A toy's foot must roll forward and refuse to roll back. Design the pawl that does it, 4,000 a year.

The roller has 12 ratchet teeth, 2.2 mm radius at the root and 2.65 at the tip, on a band 5.2 mm wide. Its axis is 9.5 mm ahead of the pawl's pivot and 2.9 mm lower. The pivot lies on the floor of two open notches in the foot's cheeks, 1.5 mm long, 0.25 mm behind their front end. The cheeks are 12 mm over their outsides and 8 mm apart inside at the notches. The notches are 1.2 mm deep, and a lid leaves 1.3 mm of height above their floor. A window in the lid starts 0.7 mm to one side of the roller's middle and leaves the notch on that side open above.

Two moving links come down through the window and pass 1.4 mm to one side of the roller's middle. At the pawl's height one comes within 1.5 mm of the pivot from ahead, the other within 2.1 mm from behind. The motor is very weak, so lifting the pawl must cost next to nothing. Holding back takes up to 0.7 N in walking, and about 35 N if someone leans on the toy and drags it backward. No oil: it would collect dust.

With so little torque to spare I leave out a spring and let the pawl fall by its own weight. That asks for a dense material, and 0.91 mm stainless sheet fits under the lid with room to rock.

It is a flat T. The stem is 8.9 mm long, so it slopes down about 5 degrees and its end meets a tooth at the root, end-on. Even the 35 N then only pushes along the stem, with 35 / (1.6 x 0.91) = 24 MPa. A tooth is 0.45 mm high and lifts the stem by 0.45 / 8.9, about 3 degrees. The stem is 1.6 mm wide, which clears the passing link by 0.6.

The ears are 1.2 mm wide and 11.6 over their ends, inside the 12 mm of the cheeks. The window's edge is 6.5 mm from the far ear's end and leaves 0.39 mm over the steel, so the ear under the window can rise 0.39 x 11.6 / 6.5 = 0.7 mm and stays in its notch. A 7.8 mm bar between the cheeks keeps the pawl central with 0.1 mm at each side. It reaches 0.8 mm ahead of the pivot and 1.2 behind, which clears the two links by 0.7 and 0.9. The 35 N bends it: each ear takes 17.5 N, 4.1 mm out from the stem's side, and the bar is 2 mm deep, so it sees 17.5 x 4.1 x 6 / (0.91 x 2 x 2) = 118 MPa. Soft stainless yields at about 200. The inner corners between stem and bar have a 0.4 mm radius.

Laser cutting suits a flat outline at this number. Tumbling takes off the burr, which would drag on teeth and notches. It works either way up.

The part in build123d (millimetres):

```python
"""Click. Lies on z = 0, the front edge of its ears along X and its stem toward -Y; it fits either way up, and runs dry."""

from build123d import *

ANKLE_PLAY = 0.1
SOLE_W = 12
CLICK_T = 0.91
CLICK_W = 1.6
CLICK_L = 8.9
CLICK_R = 0.4
PAD_T = 2
EAR_W, EAR_SPAN, BAR_W, BAR_L = 1.2, 11.6, 2, SOLE_W - 2 * (PAD_T + ANKLE_PLAY)

with BuildPart() as click:
    with BuildSketch() as outline:
        with Locations((0, EAR_W)):
            Rectangle(BAR_L, BAR_W, align=(Align.CENTER, Align.MAX))
        Rectangle(CLICK_W, CLICK_L, align=(Align.CENTER, Align.MAX))
        fillet(outline.vertices().group_by(Axis.Y)[1], CLICK_R)
        Rectangle(EAR_SPAN, EAR_W, align=(Align.CENTER, Align.MIN))
    extrude(amount=CLICK_T)

result = click.part
```
